In a nose-first landing a drone's 0.73 kg battery is thrown forward at 20 g, with 145 N. This part stops it before it reaches the motor's screw ends. Heights are from the belly's underside, widths from the centre plane, in mm.
- Battery face: 110 wide, from 21 to 95 high, flat against the part.
- Nose walls: inner faces at ±61 at the part's front.
- Below the battery: its tray, from 16 to 18 high, is glued to the part's rear face. The nose's floor rises to 15.9 at the part's front.
- Two upright guides, 2 thick, inner faces at ±56.5, with tabs 12 high centred at 34 and 74.
- Two level plates in front, 3 thick, centred at 49 and 89, bear on it over its width, save for a gap 22 wide and 3 deep at the middle, where the strap passes. Each has two tabs 12 wide at ±32.
- A strap, 20 wide and 1.5 thick, runs fore and aft round battery and part.
- Cooling air comes from the front and should reach the battery.
- The cell cans must not be dented. 1,200 a year.

The cells need a flat face as large as their own, with no edge or screw to press into them. So the stop is a plain plate, 122 mm wide and 79 high, and nothing stands out of its rear face.

The level plates in front take the load. The worst piece is the 26 mm of battery face below the lower one: at 145 / (110 × 74) = 0.018 MPa, 3 mm plywood sees about 5 MPa at the line of the slots. Birch takes several times that along its face grain, so the grain must run upright: across it, three thin plies take only about twice that. The laser cuts the plate with all its slots at once.

The guides' tabs enter notches in the side edges, and the plates' tabs enter four slots of 12.2 × 3.2 mm. A notch 22 mm wide and 5 deep in the bottom edge lets the strap pass under. The top ends level with the battery, so the strap lies flat over both. Four 20 mm holes let the air reach the battery's front face.

The part in CadQuery (millimetres):

```python
"""Battery stop, drawn lying down: x runs across the nose from the centre plane, y up from the belly's underside, and z forward from the face that meets the battery."""

import math
import cadquery as cq

BOARD = 5  # the foam board of the nose walls
SKIN = 3  # the pads under the battery
PLY = 2
THICK_PLY = 3
SLOT_PLAY = 0.2
HALF_W = 102
NOSE_X, SHOULDER_X, BAY_END_X, WAIST_X, TAIL_X = 144, 76, -308, -372, -707
WAIST_W = 70
FIN_T = BOARD
PLAN = [(TAIL_X, -FIN_T / 2 - BOARD - 0.1), (WAIST_X, -WAIST_W), (BAY_END_X, -HALF_W), (SHOULDER_X, -HALF_W), (NOSE_X, -HALF_W + NOSE_X - SHOULDER_X)]
STRAP_SLOT = (22, 3)
BATTERY = (44, 110, 74)
STOP_X = 107
CRADLE_Z = 16
BATTERY_Z = CRADLE_Z + PLY + SKIN
BATTERY_TOP = BATTERY_Z + BATTERY[2]
GUIDE_Y = BATTERY[1] / 2 + 1.5
TAB = 12
STOP_TAB_ZS = (34, 74)
MOTOR_Z = 69
MOTOR_BEARER_ZS = (MOTOR_Z - 20, MOTOR_Z + 20)
MOTOR_BEARER_TAB_Y = 32


def level(line, x):
    """The second coordinate of a polyline at x."""
    (x0, y0), (x1, y1) = next(((a, b) for a, b in zip(line, line[1:]) if min(a[0], b[0]) <= x <= max(a[0], b[0])), line[-2:])
    return y0 + (y1 - y0) * (x - x0) / (x1 - x0)


def headings(line):
    return [math.atan2(b[1] - a[1], b[0] - a[0]) for a, b in zip(line, line[1:])]


def turns(line):
    """The angle of each fold, positive to the left."""
    ways = headings(line)
    return [math.remainder(b - a, math.tau) for a, b in zip(ways, ways[1:])]


def inset(line, depth):
    """A polyline moved to its left."""
    ways, bends = headings(line), [0, *turns(line), 0]
    return [(x - depth * math.sin(w + t / 2) / math.cos(t / 2), y + depth * math.cos(w + t / 2) / math.cos(t / 2)) for (x, y), w, t in zip(line, [ways[0], *ways], bends)]


def inside_at(x):
    """Half the clear width of the fuselage."""
    return -level(inset(PLAN, BOARD), x)


half = inside_at(STOP_X + THICK_PLY)
stop = (
    cq.Workplane("XY")
    .box(2 * half, BATTERY_TOP - CRADLE_Z, THICK_PLY, centered=(True, False, False))
    .edges("|Z")
    .fillet(3)
    .translate((0, CRADLE_Z, 0))
    .pushPoints([(0, BATTERY_Z / 2)])
    .rect(STRAP_SLOT[0], BATTERY_Z)
    .cutBlind(THICK_PLY)
    .pushPoints([(side * half, z) for side in (1, -1) for z in STOP_TAB_ZS])
    .rect(2 * (half - GUIDE_Y), TAB + SLOT_PLAY)
    .cutBlind(THICK_PLY)
    .pushPoints([(side * MOTOR_BEARER_TAB_Y, z) for side in (1, -1) for z in MOTOR_BEARER_ZS])
    .rect(TAB + SLOT_PLAY, THICK_PLY + SLOT_PLAY)
    .cutBlind(THICK_PLY)
    .pushPoints([(side * 76 / 2, z) for side in (1, -1) for z in (MOTOR_Z, 33)])
    .circle(10)
    .cutBlind(THICK_PLY)  # cooling air
)

result = stop
```
